- Covers an air distributor on the back of a therapy glove, and keeps it from lifting.
- Datum: underside of the box's base, z up, +y toward the fingers.
- Base: a 1.6 mm plate, about 70 x 45 mm, already sewn to the glove. Two fences on it, 1.2 mm thick at y = 16 and y = -19, stand up to z = 9 and close from behind what is open under the tubes.
- Screws: 2.2 x 8 mm, from below at (-29.5, -14.5) and (31.5, -2). The base's bosses end at z = 4.5, and 6 mm of thread stands above them.
- Distributor: 57.6 x 12 mm, centred at y = -2, top at z = 15.9.
- Tubes, axes at z = 10, already connected when the cover goes on: four of 7 mm to the front at x = ±8.5 and ±25.5; to the rear one of 7 mm at x = -23 and one of 6 mm at x = 23. The head of a cable tie on the 6 mm tube, at y = -11, reaches z = 16.7.
- Sleeves and bedding brush over it.
- 30,000 a year.

The tubes are connected before the cover arrives, so closed holes are impossible. Each tube gets a slot that is open at the rim, with 0.5 mm of room a side, and the cover drops straight down.

I mould it in ABS with a 1.6 mm wall. It is 74.5 mm long over the strips at its ends and 21 mm high. The sides lean in by 4°, which releases them from the mould and leaves less to catch on a sleeve; the top edge is rounded.

Two ribs, 1 mm thick, reach from the ceiling to z = 15.9 and rest on the distributor. Two posts come down to the base's bosses at z = 4.5. A rib ties each of them to its side wall, so a screw's pull doesn't rest on a free-standing pin. Their 1.8 mm pilots take the 2.2 mm screws directly, without inserts.

A post that ran into its wall at full width would be about 4 x 5 mm of solid ABS there against 1.6 mm elsewhere, which would sink on the outside and slow the cycle. So each post has only 1.2 mm of ABS round its pilot and a 1 mm rib to the side wall, both a little thicker toward the ceiling for draft. Toward the ceiling the wall leans in close to the post. Gaps under 0.8 mm are filled there, as the mould's steel would be too thin: from z = 14 up at the post at x = -29.5, and from z = 11.5 up at the other, which is still above the screw's end. The fill widens to 3.5 mm at the ceiling. With it, 3.2 to 4.3 mm of ABS lies between pilot and outside and cools last, so the first mouldings must be checked for a sink at that height.

The model, in build123d:

```python
"""Wrist box cover."""

import math
from build123d import *

STUD_PITCH = 10
DRAFT = 1
PUNCHED_HOLE = 2  # not used in the cover
BRANCH_D = 7
HOSE_D = 6
PORT_PITCH, PORT_HEIGHT, REAR_PORT = 17, 10, 23
FRONT_PORTS = [PORT_PITCH * (k - 1.5) for k in range(4)]
BOX_HEIGHT, BOX_WALL, BOX_TAPER, BOX_RIM = 21, 1.6, 4, (1.5, 0.4)
BOX_CORNERS = [(33.5, -23.5, 7), (37.5, -2, 40), (33.5, 19.5, 8), (0, 26, 45)]  # half of the foot's outline: x, y, radius
BOX_MIDDLE = -2
BOX_BOSS = 4.5
BOX_PILOT = 1.8
BOX_SCREWS = [(-29.5, -14.5), (31.5, BOX_MIDDLE)]  # both lie clear of the cuff, so that a driver reaches them from below
POST_D = 4.5  # at the ceiling; 4.2 at the post's end, which leaves 1.2 round the pilot
POST_FILLS = (14, 11.5)  # above this height the gap between each post and the leaning wall is under 0.8
CHAMBER = (57.6, 12)
CHAMBER_WALL = 1.4
CHAMBER_HALF = 4.5


def across(y):
    """A sketch plane square to a finger or tube: x to the right, y up, its normal toward -Y."""
    return Plane.XZ.offset(-y)


def outline(corners, feet=()):
    """An outline through corners (x, y) or (x, y, radius). Feet would add pairs of holes; the cover has none."""
    with BuildSketch() as sketch:
        with BuildLine():
            Polyline([c[:2] for c in corners], close=True)
        make_face()
        for x, y, r in (c for c in corners if any(c[2:])):
            fillet(sketch.vertices().sort_by_distance((x, y, 0))[0], r)
        for x, y, angle in feet:
            with Locations(Location((x, y), angle)), GridLocations(STUD_PITCH, 0, 2, 1):
                Circle(PUNCHED_HOLE / 2, mode=Mode.SUBTRACT)
    return sketch.sketch


def box_outline(inset=0, z=0):
    corners = BOX_CORNERS + [(-x, y, r) for x, y, r in BOX_CORNERS[-2::-1]]
    return Pos(0, 0, z) * offset(outline(corners), -inset - z * math.tan(math.radians(BOX_TAPER))) if inset or z else outline(corners)


def box_body(inset=0):
    foot = box_outline(inset)
    with BuildPart() as part:
        extrude(foot, BOX_HEIGHT - (inset + BOX_RIM[1] if inset else 0), dir=(0, 0, 1), taper=BOX_TAPER)
        fillet(part.edges().group_by(Axis.Z)[-1], 0.5 if inset else 0.9)
    return part.part


BOX_PORTS = [(x, 1, BRANCH_D) for x in FRONT_PORTS] + [(-REAR_PORT, -1, BRANCH_D), (REAR_PORT, -1, HOSE_D)]
BOX_RIBS, BOX_SLOT = (-14, 14), 0.5  # the room round a tube in the cover's wall


def peg(places, d, start, end, draft=0.6 * DRAFT):
    """Round bosses or core pins along Z, d across at start and thinner toward end."""
    with BuildPart() as part:
        with BuildSketch(Plane.XY.offset(start)):
            with Locations(*places):
                Circle(d / 2)
        extrude(amount=end - start, taper=draft)
    return part.part


body, room, field = box_body(), box_body(BOX_WALL), box_outline(BOX_RIM[0], BOX_HEIGHT)
ceiling, within = BOX_HEIGHT - BOX_WALL - BOX_RIM[1], box_body(BOX_WALL / 2)
pilots = peg(BOX_SCREWS, BOX_PILOT, BOX_BOSS, ceiling)
bosses = peg(BOX_SCREWS, POST_D, ceiling, BOX_BOSS)
with BuildPart() as posts:
    add(bosses)
    for (x, y), fill in zip(BOX_SCREWS, POST_FILLS):
        # a rib to the side wall, 1 thick at its end, and a wedge that fills the narrow gap
        for width, end, draft in ((1.25, BOX_BOSS, DRAFT / 2), (3.5, fill, 7)):
            with BuildSketch(Plane.XY.offset(ceiling)):
                with Locations((x + math.copysign(3, x), y)):
                    Rectangle(6, width)
            extrude(amount=end - ceiling, taper=draft)
    add(within, mode=Mode.INTERSECT)
with BuildPart() as part:
    add(body)
    with BuildSketch():  # a raised strip in the middle of each end
        with Locations((0, BOX_MIDDLE)):
            RectangleRounded(2 * BOX_CORNERS[1][0] - 0.5, 7, 1)
    extrude(amount=BOX_HEIGHT - 7, taper=BOX_TAPER - 1)
    add(room, mode=Mode.SUBTRACT)
    extrude(field, BOX_RIM[1], dir=(0, 0, -1), mode=Mode.SUBTRACT)
    add(posts.part)
    with BuildSketch(Plane.XY.offset(ceiling)):  # ribs that hold the distributor down
        with Locations(*[(x, BOX_MIDDLE) for x in BOX_RIBS]):
            Rectangle(1, CHAMBER[1])
    extrude(amount=PORT_HEIGHT + CHAMBER_HALF + CHAMBER_WALL - ceiling, taper=DRAFT / 2)
    add(pilots, mode=Mode.SUBTRACT)
    for x, side, d in BOX_PORTS:
        with BuildSketch(across(side * 12)):
            with Locations((x, PORT_HEIGHT)):
                Circle(d / 2 + BOX_SLOT)
                Trapezoid(d + 2 * BOX_SLOT + 0.4, PORT_HEIGHT, 90 - DRAFT * 1.2, align=(Align.CENTER, Align.MAX))
        extrude(amount=-side * 16, mode=Mode.SUBTRACT)

result = part.part
```
